- The fixed core of a small direct-drive gimbal motor: holds the stator and the shaft's bearings.
- Datum: mounting face z = 0, on the motor's axis; the motor rises along +z.
- Seat below: 4.5 mm plate with four 3.4 mm holes on a 22 mm circle. Midway between two of them a 4 mm slot for the leads runs outward from 11.5 mm off the axis.
- Stator: 30 mm outside, 12 mm bore, 7 mm high; coils overhang 1.7 mm at each end.
- Bearings: two, 4 × 9 × 4 mm.
- Rotating bell: 36 mm bore from z = 0.5, inner end face at z = 15.5. Leave 1.5 mm below that face for a preload washer and the shaft's retainer.
- Three leads, 2.6 mm wide side by side, leave through the mounting face.
- Load: 10 N acting 50 mm in front of the mounting face (z = −50).
- 400 a year.

Both bearings must share one axis, so I turn base and bearing tower as a single piece of 6061.

The load hangs well outside the bearings, so I push them nearly as far apart as the bell allows. The tower is 13.6 mm high with a seat at each end, which puts the bearing centres 9.6 mm apart. The front bearing then carries 10 × 61.6 / 9.6 = 64 N. The seats are bored to 8.99 mm for a light press, and a 7.8 mm bore between them leaves a ledge for each outer ring.

The flange is 34 mm across, 1 mm clear of the bell all round. It is 4 mm thick, enough for M3 threads that take 3.5 mm of an 8 mm screw.

A 14 mm collar lifts the stator to z = 6.2. Its coils then end at 4.5, half a millimetre above the flange. The leads leave through a 4 mm hole, which has room for a thin grommet.

The part in CadQuery (millimetres):

```python
"""Gimbal motor base."""

from math import sqrt
import cadquery as cq

BEARING_W = 4
BEARING_SEAT = 8.99
BASE_T = 4
TOWER_D = 12
COLLAR_D = 14
TOWER_BORE = 7.8
RING_PCD = 22
G_BASE_D = 34
G_TOWER_H = 13.6
G_STATOR_Z = 6.2
G_WIRE_R = 14
G_WIRE_HOLE = 4


def section(points):
    """Half the section of a round piece, as (radius, z)."""
    return cq.Workplane("XZ").polyline(points).close()


def base_section(flange_d, stator_z, height):
    """Flange, stator seat and a bearing seat at each end."""
    seat, bore, tower = BEARING_SEAT / 2, TOWER_BORE / 2, TOWER_D / 2 - 0.02
    return section([(seat + 0.3, 0), (flange_d / 2 - 0.3, 0), (flange_d / 2, 0.3), (flange_d / 2, BASE_T - 0.3), (flange_d / 2 - 0.3, BASE_T), (COLLAR_D / 2, BASE_T),
                    (COLLAR_D / 2, stator_z), (tower, stator_z), (tower, height - 0.3), (tower - 0.3, height), (seat + 0.3, height), (seat, height - 0.3),
                    (seat, height - BEARING_W), (bore, height - BEARING_W), (bore, BEARING_W), (seat, BEARING_W), (seat, 0.3)])


ring_pitch = RING_PCD / sqrt(2)

base = (
    base_section(G_BASE_D, G_STATOR_Z, G_TOWER_H)
    .revolve(360, (0, 0, 0), (0, 1, 0))
    .copyWorkplane(cq.Workplane("XY", origin=(0, 0, BASE_T)))
    .rarray(ring_pitch, ring_pitch, 2, 2)
    .hole(3)  # M3
    .pushPoints([(0, G_WIRE_R)])
    .hole(G_WIRE_HOLE)
)

result = base
```
